- Job: the lowest plate of a racing quadcopter. Four arms lie on it and the battery is strapped under it.
- Datum: plate centre, x to the right, y to the nose.
- Each arm is held by two M3 screws from below, at (±14, ±27) and (±4.5, ±19.6). Arm roots begin at y = ±11.5.
- Four M3 screws above the plate, at (±12.75, ±12.75), must be reached from below with a 2 mm hexagon key.
- A 20 mm wide strap, 1.5 mm thick, wraps round the plate at y = 0.
- A receiver antenna with a body 21.6 mm wide lies across the tail, tied on with two ties 1.8 mm wide and 0.8 mm thick.
- Loads: a 0.23 kg battery accelerated at 139 m/s²; in a knock, 630 N at an inner arm screw and 730 N at an outer one.
- Outdoors, dry. Low mass matters.
- 1,500 a year.

The knock sets the material: 630 and 730 N at screws 12 mm apart bend the plate, so I use 7075-T6, 2 mm thick, milled in one set-up and anodised.

Eight 3.2 mm holes take the arm screws. Four more of the same size pass the 2 mm key.

At the middle the plate narrows to 30 mm, and the strap lies in that waist. The shoulders beside it keep the strap from sliding fore and aft. Further out the plate widens to support the arms round their outer screws.

The tail is 24.2 mm wide, enough for the antenna's body, with slots of 3 by 1.8 mm for the ties. I put the same slots at the nose, so the plate has no wrong way round. A 16 by 14 mm window in the middle, where no screw pulls, saves mass. The upper outside edge has a 0.3 mm chamfer.

The model, in CadQuery:

```python
"""Bottom plate."""

import math
import cadquery as cq

DIAGONAL = 208
SPAN = DIAGONAL / 2 / math.sqrt(2)  # each motor axis from the centre lines
POST_X, POST_Y = 14, 27  # standoffs; each arm runs from its motor through one
ARM_ANGLE = math.degrees(math.atan2(SPAN - POST_Y, SPAN - POST_X))
PLATE_T = 2
M3_CLEAR = 3.2
ROOT_PITCH = 12  # from the standoff to the inner root screw
PLATE_EDGE = 0.3
BOTTOM_QUARTER = [(15, 11.3, 1.6), (19.8, 12.5, 2), (19.8, 24, 4), (22.4, 28.5, 2), (18.3, 35.8, 2), (12.1, 35.8, 1.6), (12.1, 41.5, 2)]
BOTTOM_WINDOW = (16, 14, 3)
TIE_X, TIE_Y, TIE_SLOT = 9.4, 38.4, (3, 1.8)
STACK = 25.5
SIGNS = [(1, -1), (1, 1), (-1, 1), (-1, -1)]  # rotors 1 to 4: rear right, front right, front left, rear left
ROOT_X = POST_X - ROOT_PITCH * math.cos(math.radians(ARM_ANGLE))
ROOT_Y = POST_Y - ROOT_PITCH * math.sin(math.radians(ARM_ANGLE))


def four(x, y):
    return [(sx * x, sy * y) for sx, sy in SIGNS]


def both_sides(half):
    """The right half of an outline, rear to front, and its mirror image."""
    return half + [(-x, *rest) for x, *rest in half[::-1] if x]


def four_ways(quarter):
    return both_sides([(x, -y, r) for x, y, r in quarter[::-1]] + quarter)


def corner_arcs(corners):
    """For each corner of an outline: where its radius starts, its middle and its end."""
    arcs = []
    for k, (x, y, r) in enumerate(corners):
        here = cq.Vector(x, y)
        a, b = ((cq.Vector(*corners[i % len(corners)][:2]) - here).normalized() for i in (k - 1, k + 1))
        half = a.getAngle(b) / 2
        points = (here + a * (r / math.tan(half)), here + (a + b).normalized() * (r / math.sin(half) - r), here + b * (r / math.tan(half)))
        arcs.append([(p.x, p.y) for p in points])
    return arcs


def outline(corners):
    """The closed outline with rounded corners."""
    arcs = corner_arcs(corners)
    wire = cq.Workplane("XY").moveTo(*arcs[-1][2])
    for start, middle, end in arcs:
        wire = wire.lineTo(*start).threePointArc(middle, end)
    return wire.close()


BOTTOM_OUTLINE = four_ways(BOTTOM_QUARTER)
BOTTOM_HOLES = four(POST_X, POST_Y) + four(ROOT_X, ROOT_Y) + four(STACK / 2, STACK / 2)  # the last four pass a key to the stack screws

width, height, radius = BOTTOM_WINDOW
window = cq.Workplane("XY").rect(width, height).extrude(PLATE_T).edges("|Z").fillet(radius)

plate = (
    outline(BOTTOM_OUTLINE)
    .extrude(PLATE_T)
    .faces(">Z")
    .edges()
    .chamfer(PLATE_EDGE)
    .cut(window)
    .pushPoints(four(TIE_X, TIE_Y))
    .slot2D(*TIE_SLOT)
    .cutThruAll()
    .pushPoints(BOTTOM_HOLES)
    .circle(M3_CLEAR / 2)
    .cutThruAll()
)

result = plate
```
